Each of four belt drives in a robot, built once a year, needs a part that joins its gear motor to a frame rail. The datum is the motor's axis, with distances counted toward the wheel. The motor weighs 0.32 kg and is 36.8 mm across; its face has M3 threads 3 mm deep on a 31 mm circle, and a 12 mm boss 7 mm toward the wheel. The rail's upright face runs past below, and M5 screws come through it from the far side at -12 and +8 mm, 38.25 mm below the axis. A stiffening post is held by two M4 bolts at 25 mm, 18 mm apart and centred 14.75 mm below the axis. At stall the belt pulls with 90 N, about 20 mm beyond the rail's face.

All the interfaces lie in one plane, so a flat plate is enough: 52 x 66.5 mm, laser-cut from 2 mm 6061-T6.

The thickness suits the motor's short threads. An M3 x 5 screw passes 2 mm of plate and fills the 3 mm of thread without going deeper. Four of these screws hold the face, and a 12.2 mm hole lets the boss through.

The rail holds the plate only below the motor, so the belt's pull twists it with 90 N x 20.5 mm = 1.8 N m. Across its 52 mm width that gives about 27 MPa of shear. The post adds stiffness beside the motor.

The rail screws arrive from the far side, and their nuts would sit under the motor where a spanner is awkward. Two 6.4 mm holes therefore take self-clinching M5 nuts. Two 4.5 mm holes take the post's bolts.

The part in CadQuery (millimetres):

```python
"""Motor plate."""

import math
import cadquery as cq

HEAD = 18
HEAD_DEPTH = 9
WALL = 1.5
POST_WIDTH = HEAD + WALL  # of the frame's own posts: two lengths of the rail's profile, nested into a box
SLOT_AT = POST_WIDTH / 2
M3_HOLE = 3.4
M4_HOLE = 4.5
CLINCH_HOLE = {4: 5.4, 5: 6.4}
BOTTOM = 26
POST_FOOT = BOTTOM + WALL
RAIL_SLOT_Z = POST_FOOT + SLOT_AT
WHEEL_RADIUS = 75.5
SHAFT_OFFSET = 7
BOSS_D = 12
FACE_CIRCLE = 31
MOTOR_PLATE, PLATE_FROM, HOLDER_POST_AT, HOLDER_TOP = 2, -20, 20.5, 94
HOLDER_SCREWS, HOLDER_BOLT_SPACING, FACE_SCREWS = (-12, 8), 18, (30, 150, 210, 330)
HOLDER_MIDDLE = (POST_FOOT + HOLDER_TOP) / 2


def polar(radius, angle):
    return radius * math.cos(math.radians(angle)), radius * math.sin(math.radians(angle))


post = HOLDER_POST_AT + HEAD_DEPTH / 2
plate = (
    cq.Workplane("XY", origin=(PLATE_FROM, POST_FOOT - WHEEL_RADIUS, 0))
    .box(post + 7 - PLATE_FROM, HOLDER_TOP - POST_FOOT, MOTOR_PLATE, centered=(False, False, True))
    .edges("|Z")
    .fillet(2)
    .faces(">Z")
    .workplane(origin=(0, 0, 0))
    .pushPoints([(SHAFT_OFFSET, 0)])
    .hole(BOSS_D + 0.2)
    .pushPoints([polar(FACE_CIRCLE / 2, a) for a in FACE_SCREWS])
    .hole(M3_HOLE)
    .pushPoints([(y, RAIL_SLOT_Z - WHEEL_RADIUS) for y in HOLDER_SCREWS])
    .hole(CLINCH_HOLE[5])
    .pushPoints([(post, HOLDER_MIDDLE - WHEEL_RADIUS + s * HOLDER_BOLT_SPACING / 2) for s in (-1, 1)])
    .hole(M4_HOLE)
)

result = plate
```
